Between a robot's wrist body and its last reducer we need a piece that also holds the motor, so that all three share one axis.

Datum: the floor of the body's seat, 88 mm in diameter and 3 mm deep, with eight M4 threads on an 80 mm circle; z toward the tool. The motor hangs behind the datum with a 50 mm pilot, 3 mm high, and four M5 screws on a 70 mm circle, put in from behind. The reducer's flange, 90 mm across, must seat at z = 30. Its spigot is 56 mm across and 20 mm deep, and it has eight 4.5 mm holes on 80 mm.

A gauge with two 4 mm pins, 31 mm apart, sets the axis' zero; its front pin enters the tool flange at z = 53.

Torque is 30 N m, and 73 N m at peak; the bending moment is 52 N m. Coolant splashes it. 400 a year.

Motor and reducer must be coaxial. The 50 mm pilot bore is the smaller and lies behind the 56 mm one, so both can be bored from the front in one chucking. The piece is round, so I turn it from 6061 bar, which keeps weight off the wrist, and paint only the outside: the spigot has just 0.04 mm of play, and the bores, the gauge hole and the joint faces must stay bare too.

The outside is 92 mm, with an 87.96 mm spigot for the body. The 56 mm bore is 21 mm deep and leaves 1 mm under the reducer's spigot.

Eight through holes let long M4 screws clamp reducer and nose to the body together. They are of class 12.9, and at about 5.7 kN each they hold 8 × 5.7 kN × 0.15 × 0.04 m = 270 N m by friction. The motor's M5 threads open to the rear, with 4.5 mm of wall to the bore.

The gauge hole is at 53 - 31 = 22 mm, between two screws. The rear face and the shoulder both meet the body nominally, so their tolerance must let the rear face seat first. Neither the joint with the body nor that with the reducer has a gasket, so both get liquid sealant to keep the coolant out.

CAD program (CadQuery, mm):

```python
"""Wrist nose. Carries the J6 motor behind and the J6 reducer in front."""

import math
import cadquery as cq

FIT = 0.04  # taken off a spigot or shaft that slides into an H7 bore
LEAD = 0.6  # lead-in chamfer of bores and spigots
WRIST_GAUGE = 4
GAUGE_DEPTH = 6
PITCH = {2.5: 0.45, 3: 0.5, 4: 0.7, 5: 0.8, 6: 1, 8: 1.25, 10: 1.5, 12: 1.75, 16: 1.5}  # coarse threads, but M16 is a fine one
CLEAR = {2.5: 2.9, 3: 3.4, 4: 4.5, 5: 5.5, 6: 6.6, 8: 9, 10: 11, 12: 13.5, 16: 17.5}

MOTOR_PILOT = 50
MOTOR_CIRCLE = 70
MOTOR_SCREW = 5
MOTOR_THREAD = 11

REDUCER_SPIGOT = 56
REDUCER_DEPTH = 20
REDUCER_CIRCLE = 80
REDUCER_SCREW = 4

NOSE_X = 78
NOSE_R = 46
J6_MOTOR_X = 48
NOSE_SPIGOT = 88
NOSE_SEAT = 3
J6_GAUGE_NOSE = 22
NOSE_LENGTH = NOSE_X - J6_MOTOR_X


def turned(profile):
    """The solid of revolution of a closed profile of (r, z)."""
    return cq.Workplane("XZ").polyline(profile).close().revolve(360, (0, 0, 0), (0, 1, 0))


def drill(core, depth):
    """A drill with a 118 degree point that enters at z = 0 and goes up."""
    r = core / 2
    return turned([(0, -0.5), (r, -0.5), (r, depth), (0, depth + r / math.tan(math.radians(59)))])


# Turned blank, with a lead-in on each corner that stands out
spigot_r = (NOSE_SPIGOT - FIT) / 2
pilot_r = MOTOR_PILOT / 2
bore_r = REDUCER_SPIGOT / 2
step_z = NOSE_LENGTH - REDUCER_DEPTH - 1

blank = turned([
    (spigot_r - LEAD, 0),
    (spigot_r, LEAD),
    (spigot_r, NOSE_SEAT),
    (NOSE_R - LEAD, NOSE_SEAT),
    (NOSE_R, NOSE_SEAT + LEAD),
    (NOSE_R, NOSE_LENGTH - LEAD),
    (NOSE_R - LEAD, NOSE_LENGTH),
    (bore_r + LEAD, NOSE_LENGTH),
    (bore_r, NOSE_LENGTH - LEAD),
    (bore_r, step_z),
    (pilot_r + LEAD, step_z),
    (pilot_r, step_z - LEAD),
    (pilot_r, LEAD),
    (pilot_r + LEAD, 0),
])

# Reducer screws
reducer_screws = (
    cq.Workplane("XY", origin=(0, 0, -0.5))
    .polarArray(REDUCER_CIRCLE / 2, 22.5, 360, 8)
    .circle(CLEAR[REDUCER_SCREW] / 2)
    .extrude(NOSE_LENGTH + 1)
)

# Motor screws: tapped holes, drilled three pitches deeper than their thread
pitch = PITCH[MOTOR_SCREW]
tapped = drill(MOTOR_SCREW - pitch, MOTOR_THREAD + 3 * pitch).union(
    cq.Workplane("XY", origin=(0, 0, -0.5)).circle(MOTOR_SCREW / 2).extrude(MOTOR_THREAD + 0.5)
)
motor_screws = (
    cq.Workplane("XY")
    .polarArray(MOTOR_CIRCLE / 2, 45, 360, 4)
    .eachpoint(lambda loc: tapped.val().moved(loc))
)

# a gauge with two pins lines it up with the flange's
gauge_hole = (
    drill(WRIST_GAUGE, GAUGE_DEPTH)
    .rotate((0, 0, 0), (1, 0, 0), 90)
    .translate((0, NOSE_R, J6_GAUGE_NOSE))
)

result = blank.cut(reducer_screws).cut(motor_screws).cut(gauge_hole)
```
